The rear half of a robot's rolling camera head, 20 a year, works outdoors. Distances run back from the face along the roll axis: a front barrel, 84 mm outside and 79 inside, ends at 38.5 and has eight evenly spaced holes for 2.2 mm tapping screws at 35, whose heads stand 0.8 mm out of the barrel; a bearing of 20 x 27 x 4 sits from 67 to 71. The roll servo, 23 by 12 mm, has its output on the axis pointing back, with a horn of 16 x 7, and its ears rest at 61 with screws 8.3 and 19.3 mm either side. Inside goes a gas sensor of 20 x 14 x 9. A 6 mm cable and six 1 mm wires enter from behind, past a fork that sweeps a 23 mm radius. A 0.15 kg torch, barrel 21 mm and flaring to 34, sits 59 mm to one side, and the head can look straight down.

So many seats in one thin shell, 20 times a year, call for printing, here in ASA with a wall of about 3 mm round the back.

A lip 7 mm long slips into the barrel with 0.2 mm all round, and small bosses behind it take the eight screws. The back narrows as a 45-degree cone to a collar with the bearing's seat, which is 27.2 mm so that the ring can be glued. The bearing carries the head, and the servo only turns it. The servo goes in from the front and is screwed down by its ears. A ledge beside it carries the gas sensor.

The cables enter through an 11 mm hole, square to the cone and 30 mm off the axis, outside the fork's sweep.

The torch's ring is 43 mm across and 17 long. Its 22 mm bore opens to 35 mm at the front for the flare. The torch loads the roll axis with 0.09 N m. The ring sits 59 mm to the side and 12 mm below the axis, where the torch's 34 mm flare clears the head's barrel by 1.2 mm and the screw heads by more. Level with the axis, the flare would touch the barrel and, where the torch's head reaches more than 5 mm forward of the ring, run 0.8 mm into the screw head beside it. The torch is loose in the bore, and its flare stops it only toward the back. A cable tie drawn tight round the torch, just behind the ring, keeps it from sliding out forward when the head looks down: 1 mm thick, it makes the torch 23 mm across there, too big for the bore. The shell is printed standing on the collar, with supports under the back and the ring.

The model, in build123d:

```python
"""Head shell. The back of the head, with the ring. The roll servo goes in from the front.

z = 0 is the head's face and z points forward, so distances back from the face are negative.
"""

from math import cos, radians, sin
from build123d import *

SERVO_SCREWS = (-8.3, 19.3)
SERVO_EAR = (5, 7)
HEAD_D = 84
HEAD_L = 68
HEAD_BACK_D = 34
HEAD_WALL = 2.5
SEAM_Z = -38.5
SEAM_LAP = 7
SEAM_SCREWS = 8
ROLL_BEARING, ROLL_BEARING_Z, ROLL_SERVO_Z = (20, 27, 4), -71, -66  # bearing 6704, and the face of the roll servo
RING_AT, RING_D, RING_Y, RING_L, RING_BORE, RING_MOUTH = (-59, -12), 43, 42, 17, 22, 35  # so low, the torch's flare clears the barrel and its screw heads
PILOT = 1.7  # for 2.2 tapping screws
Z = Vector(0, 0, 1)
UP = (Align.CENTER, Align.CENTER, Align.MIN)
DOWN = (Align.CENTER, Align.CENTER, Align.MAX)
CUT = Mode.SUBTRACT


def polar(r, angle):
    return r * cos(radians(angle)), r * sin(radians(angle))


def level(spots, z):
    return [(x, y, z) for x, y in spots]


def on(points, way):
    return Locations(*[Plane(origin=p, z_dir=way) for p in points])


def block(xs, ys, zs, r=0, mode=Mode.ADD):
    """A block between three pairs of faces; r rounds its upright corners."""
    (x0, x1), (y0, y1), (z0, z1) = sorted(xs), sorted(ys), sorted(zs)
    with BuildSketch(Plane.XY.offset(z0)) as plan:
        with Locations(((x0 + x1) / 2, (y0 + y1) / 2)):
            RectangleRounded(x1 - x0, y1 - y0, r) if r else Rectangle(x1 - x0, y1 - y0)
    extrude(plan.sketch, z1 - z0, mode=mode)


def both(half):
    return -half, half


def turned(profile, mode=Mode.ADD, bore=0):
    """A profile of (diameter, z) corners from end to end, revolved about z."""
    with BuildSketch(Plane.XZ) as half:
        Polygon((bore / 2, profile[0][1]), *[(d / 2, z) for d, z in profile], (bore / 2, profile[-1][1]), align=None)
    revolve(half.sketch, Axis.Z, mode=mode)


def bosses(points, way, d, height):
    with on(points, way):
        Cylinder(d / 2, height, align=UP)


def holes(points, way, d, depth):
    with on(points, way):
        Cylinder(d / 2, depth, align=DOWN, mode=CUT)


ROLL_SCREWS = [(-x, 0) for x in SERVO_SCREWS]
HEAD_INSIDE, HEAD_CONE = HEAD_D - 2 * HEAD_WALL, HEAD_L - (HEAD_D - HEAD_BACK_D) / 2
SEAM_WAYS = [Vector(polar(1, 360 * k / SEAM_SCREWS)) for k in range(SEAM_SCREWS)]
HEAD_LEAD_R, HEAD_LEAD_ANGLE = 30, 20  # the cables pass square through the cone, outside the sweep of the fork behind the head
HEAD_LEAD = Rot(0, 0, HEAD_LEAD_ANGLE) * Pos(HEAD_LEAD_R, 0, HEAD_LEAD_R - HEAD_BACK_D / 2 - HEAD_L) * Rot(0, 135, 0)


def on_seam(way, r):
    return way * r + Z * (SEAM_Z + SEAM_LAP / 2)


ring_back, ears, lip = RING_Y + RING_L, ROLL_SERVO_Z + SERVO_EAR[0], HEAD_INSIDE - 3.6
with BuildPart() as shell:
    turned([(HEAD_D, SEAM_Z), (HEAD_D, -HEAD_CONE), (HEAD_BACK_D, -HEAD_L)])
    fillet(shell.edges().filter_by(GeomType.CIRCLE).sort_by(Axis.Z)[1], 10)
    turned([(HEAD_INSIDE - 0.4, SEAM_Z), (HEAD_INSIDE - 0.4, SEAM_Z + SEAM_LAP - 0.4), (HEAD_INSIDE - 1.2, SEAM_Z + SEAM_LAP)])
    bosses([(0, 0, ROLL_BEARING_Z)], Z, HEAD_BACK_D, -HEAD_L - ROLL_BEARING_Z)
    with BuildSketch(Plane.XY.offset(-ring_back)) as ear:
        with Locations(RING_AT):
            Circle(RING_D / 2)
        Circle(HEAD_D / 2 - 1)
        fillet([v for v in ear.vertices() if -HEAD_D / 2 - 5 < v.X < -HEAD_D / 2 + 10], 8)
        Polygon((-36, -28), (-18, -14), (-18, 14), (-36, 24), (-36, HEAD_D), (HEAD_D, HEAD_D), (HEAD_D, -HEAD_D), (-36, -HEAD_D), align=None, mode=CUT)
    extrude(amount=RING_L)
    turned([(lip, 0), (lip, -HEAD_CONE), (lip - 2 * (2 - ears - HEAD_CONE), ears - 2)], CUT)
    block((-23, 13.5), both(9), (1 - HEAD_L, ears), 3)  # holds the roll servo by its ears
    block((-15.5, 5.5), (8.5, 16.5), (ears - 3, 14 - HEAD_L), 3)  # carries the gas sensor
    block((-17.2, 6.2), both(6.2), (ROLL_SERVO_Z - 0.2, ears), mode=CUT)
    block((-21.9, 10.9), both(6.2), (ears, -HEAD_CONE), mode=CUT)
    block(both(4.7), both(8.5), (-HEAD_L, -HEAD_CONE), mode=CUT)  # lets the horn through
    holes([(0, 0, ROLL_BEARING_Z)], -Z, ROLL_BEARING[1] + 0.2, ROLL_BEARING[2])
    holes([(0, 0, ROLL_BEARING_Z)], -Z, ROLL_BEARING[1] - 2, ROLL_BEARING[2] + 0.8)
    holes(level(ROLL_SCREWS, ears), Z, PILOT, 5.2)
    for way in SEAM_WAYS:
        bosses([on_seam(way, lip / 2 + 0.5)], -way, 5, 4)
        holes([on_seam(way, HEAD_D / 2)], way, PILOT, 8)
    holes([HEAD_LEAD.position + HEAD_LEAD.z_axis.direction], HEAD_LEAD.z_axis.direction, 11, 8)
    holes([(*RING_AT, -RING_Y)], Z, RING_BORE, RING_L)  # a cable tie round the torch, behind the ring, keeps it in
    with Locations((*RING_AT, -RING_Y)):
        Cone(RING_BORE / 2, RING_MOUTH / 2, RING_L - 4, align=DOWN, mode=CUT)

result = shell.part
```
